Background: a driven rail wheel on a pallet shuttle sits outside a wall, and its chain sprocket inside. One stub axle joins them. Positions run outward from the wall's outer face.

- Two 6206 bearings (30 x 62 x 16) lie from -7 to 9 and from 15 to 31 in a housing. The housing holds their outer rings from both ends, and the axle must not shift.
- Wheel hub: bore 25, from 34 to 50, held by an M6 end screw and washer that must clamp the hub.
- Sprocket hub: bore 25, from -53.8 to -25.8. Its teeth lie at -50.2 or at -29.4, since it is fitted either way round.
- Keys are 8 x 7: square-ended, 16 long, in the wheel; round-ended, 25 long, in the sprocket.
- Wheel load 4.9 kN at 35.5; torque up to 80 N m; chain pull then 2.6 kN.
- 800 a year.

The chain, not the wheel, bends this axle most. Its 2.6 kN act 51 mm from the inner bearing's middle: 133 N m on a 30 mm section, or about 50 MPa. Where the sprocket's keyway ends, 60 N m on the 21 mm left there make some 65 MPa. 42CrMo4 has ample reserve for that turning load.

It is turned, its keyways are milled and its seats ground. A 36 mm collar fills the 6 mm between the bearings, so the two inner rings locate the axle in both directions. The bearing seats are 0.01 over size for a light press fit. Inside the inner bearing the axle drops to 29.8, so that the ring slides on easily.

Both ends are 24.98, so that they slide into the hubs' 25 bores. The sprocket stops at a shoulder at -25.8, whichever way round it is fitted. The outer end finishes at 49.8, so the washer clamps the hub and not the axle. The M6 thread there is 15 deep. The wheel's keyway runs out at the end face, and its straight part is long enough for the square key.

CAD program (FreeCAD, mm):

```python
"""Lane drive axle."""

import FreeCAD as App
import Part
from FreeCAD import Vector

PITCH = {3: 0.5, 4: 0.7, 5: 0.8, 6: 1, 8: 1.25, 10: 1.5, 16: 1.5}  # of the threads
LEAD_IN = 0.5  # chamfer on bores, spigots and shaft ends
PLAY = 0.2  # how much smaller the axle's neck is than the bearing's bore
WALL = 10
WALL_IN = 439
WALL_OUT = WALL_IN + WALL
TOOTH_WIDE = 7.2
SPROCKET_LONG = 28
TWIN_LONG = 42
SHAFT = 25
SHAFT_FLOAT = 0.4  # at each end of a long shaft, so that the welded frame's width doesn't clamp its bearings
KEY_WIDE = 8
KEY_FLOOR = 8.5
WHEEL_KEY = ("Square key", 16)
SPROCKET_KEY = ("Key", 25)  # form A
BEARINGS = {"Shaft": (SHAFT, 52, 15, 33.6, 44), "Wheel": (30, 62, 16, 40, 52)}  # 6205-NR and 6206: bore, outside, width, the rings' shoulders
BEARING_WIDE = BEARINGS["Shaft"][2]
AXLE, _, WHEEL_BEARING_WIDE = BEARINGS["Wheel"][:3]
SHAFT_BEARING_OUT = 3.6
SEAT_K5 = 0.01  # a bearing seat's oversize
BEARINGS_AT, COLLAR = (-7, 15), 36
HUB_FROM, HUB_TO, HUB_PLAY, END_GAP = 34, 50, 0.02, 0.2
END_THREAD = 15
WALL_BEARING = WALL_OUT + SHAFT_BEARING_OUT
LANE_TWIN_X = WALL_BEARING - BEARING_WIDE - SHAFT_FLOAT
SHORT_ROW = LANE_TWIN_X - (TWIN_LONG - TOOTH_WIDE / 2)


def half_section(points):
    """The half section of a turned piece, from (diameter, z) points."""
    corners = [Vector(d / 2, 0, z) for d, z in points]
    return Part.Face(Part.makePolygon(corners + corners[:1]))


def tapped_hole(d, depth, z):
    """A blind thread down from z, drilled three pitches deeper."""
    top, down = Vector(0, 0, z), Vector(0, 0, -1)
    thread = Part.makeCylinder(d / 2, depth, top, down)
    drilled = Part.makeCylinder((d - PITCH[d]) / 2, depth + 3 * PITCH[d], top, down)
    return thread.fuse(drilled).removeSplitter()


def keyway_long(key):
    """The cutter's round ends lie beyond a square key."""
    kind, length = key
    return length + KEY_WIDE * (kind == "Square key")


def shaft_keyway(z, key):
    """The cut for a key on the +x side of a shaft, from the keyway's floor outwards."""
    r = KEY_WIDE / 2
    low, high = z - keyway_long(key) / 2, z + keyway_long(key) / 2
    a, b = Vector(KEY_FLOOR, -r, low + r), Vector(KEY_FLOOR, -r, high - r)
    c, d = Vector(KEY_FLOOR, r, high - r), Vector(KEY_FLOOR, r, low + r)
    slot = Part.Wire([
        Part.LineSegment(a, b).toShape(),
        Part.Arc(b, Vector(KEY_FLOOR, 0, high), c).toShape(),
        Part.LineSegment(c, d).toShape(),
        Part.Arc(d, Vector(KEY_FLOOR, 0, low), a).toShape(),
    ])
    return Part.Face(slot).extrude(Vector(SHAFT, 0, 0))


AXLE_TAIL = SHORT_ROW - TOOTH_WIDE / 2 - WALL_OUT  # a driven lane axle reaches in to its sprocket
HUB_KEYED = ((HUB_FROM + HUB_TO) / 2 - END_GAP / 2, WHEEL_KEY)
KEYS = [HUB_KEYED, (AXLE_TAIL + SPROCKET_LONG / 2, SPROCKET_KEY)]  # each key with its middle


def axle_outside():
    tail, nose = AXLE_TAIL, HUB_TO - END_GAP
    seat, hub, c = AXLE + SEAT_K5, SHAFT - HUB_PLAY, LEAD_IN
    collar, neck, shoulder = (BEARINGS_AT[0] + WHEEL_BEARING_WIDE, BEARINGS_AT[1]), AXLE - PLAY, tail + SPROCKET_LONG
    return [(hub - 2 * c, tail), (hub, tail + c), (hub, shoulder),
            (neck - 2 * c, shoulder), (neck, shoulder + c), (neck, BEARINGS_AT[0] - 1), (seat, BEARINGS_AT[0]),
            (seat, collar[0]), (COLLAR, collar[0]), (COLLAR, collar[1]), (seat, collar[1]),
            (seat, HUB_FROM - c), (seat - 2 * c, HUB_FROM),
            (hub, HUB_FROM), (hub, nose - c), (hub - 2 * c, nose)]


def make_lane_drive_axle():
    outside = axle_outside()
    tail, nose = outside[0][1], outside[-1][1]
    section = half_section([(0, tail), *outside, (0, nose)])
    part = section.revolve(Vector(0, 0, 0), Vector(0, 0, 1), 360)
    for z, key in KEYS:
        part = part.cut(shaft_keyway(z, key))
    return part.cut(tapped_hole(6, END_THREAD, nose))


result = make_lane_drive_axle()
Part.show(result)
```
